Each side of a robot's wrist has an open cheek that needs closing to IP54, against dust and release spray. The cheek's flat face is the hull of two circles, 79 mm radius about the wrist centre and 66 mm radius about a point 163 mm behind it. Six M4 threads lie 6.5 mm inside the edge: above, below and in front of the first centre, and above, below and behind the second. A foam gasket, 13 mm wide and 1.5 mm thick, lies on the face and should be pressed to 1 mm. Belt, pulleys or cables stand up to 12 mm out of the cheek. The wrist enters moulds, so nothing may stand out more than 25 mm or catch. Two per robot make 2,000 a year.

The shape is a shallow, rounded tray, which suits injection moulding in ABS: light, tough and the same every time. The outline is symmetrical top to bottom, so one mould serves both cheeks.

The cover stands 20 mm out, with 3 mm walls. That leaves 17 mm inside, 5 mm more than the parts need. The outer edge is rounded 14 mm so that it slides off a mould edge, and the sides have 2° of draft.

The screws sit in 8 mm wells with a 4 mm floor, so no head stands out. The wells have 2 mm walls of their own, which keep spray that runs into them out of the cheek.

Under each well a collar, 6.6 mm across and 1 mm high, passes through the gasket and rests on the metal. It sets the gasket's pressed thickness, provided that the screw is tightened to no more than 0.3 N m. That puts about 375 N on the collar's 18 mm², or 21 MPa, half of what ABS yields at. The 3 N m that is usual for an M4 screw in metal would crush it.

CAD program (CadQuery, mm):

```python
"""Wrist cover."""

import math
import cadquery as cq

CLEAR = {3: 3.4, 4: 4.5, 5: 5.5, 6: 6.6, 8: 9, 10: 11, 12: 13.5}
HEAD = {3: 5.5, 4: 7, 5: 8.5, 6: 10, 8: 13, 10: 16, 12: 18}  # ISO 4762
CHEEK_R = 79
CHEEK_BACK_R = 66
CHEEK_BACK_X = 163
COVER_HIGH, COVER_ROUND, COVER_WALL, COVER_FLOOR, COVER_INSET = 20, 14, 3, 4, 6.5
GASKET_GAP = 1
COVER_COLLAR = 6.6


def polar(r, angle, x=0):
    return x + r * math.cos(math.radians(angle)), r * math.sin(math.radians(angle))


def cheek(inset=0):
    """The hull of the cheek's two circles, drawn on the rim."""
    r1, r2 = CHEEK_R - inset, CHEEK_BACK_R - inset
    a = math.degrees(math.acos((r1 - r2) / CHEEK_BACK_X))
    p, q = polar(r1, a), polar(r2, a, CHEEK_BACK_X)
    return (
        cq.Workplane("XY", origin=(0, 0, GASKET_GAP))
        .moveTo(*p)
        .threePointArc((-r1, 0), (p[0], -p[1]))
        .lineTo(q[0], -q[1])
        .threePointArc((CHEEK_BACK_X + r2, 0), q)
        .close()
    )


COVER_SPOTS = [
    *[polar(CHEEK_R - COVER_INSET, a) for a in (90, 180, 270)],
    *[polar(CHEEK_BACK_R - COVER_INSET, a, CHEEK_BACK_X) for a in (0, 90, 270)],
]
WELL_D = HEAD[4] + 1


def pegs(r, z, height, draft):
    """A round peg at every screw, widening upwards from radius r at z."""
    return (
        cq.Workplane("XY", origin=(0, 0, z))
        .pushPoints(COVER_SPOTS)
        .circle(r)
        .extrude(height, taper=-draft)
    )


# The wrist cover's outside with its screw wells
collar_foot_r = COVER_COLLAR / 2 - GASKET_GAP * math.tan(math.radians(2))
outside = (
    cheek()
    .extrude(COVER_HIGH - GASKET_GAP, taper=2)
    .faces(">Z")
    .edges()
    .fillet(COVER_ROUND)
    .union(pegs(collar_foot_r, 0, GASKET_GAP, 2))
    .cut(pegs(WELL_D / 2, COVER_FLOOR, COVER_HIGH, 1))
    .cut(pegs(CLEAR[4] / 2, 0, COVER_FLOOR, 1))
)

# The room under it
room = (
    cheek(COVER_WALL)
    .extrude(COVER_HIGH - GASKET_GAP - COVER_WALL, taper=2)
    .faces(">Z")
    .edges()
    .fillet(COVER_ROUND - COVER_WALL)
    .cut(pegs(WELL_D / 2 + 2, 0, COVER_HIGH, 1))
)

result = outside.cut(room)
```
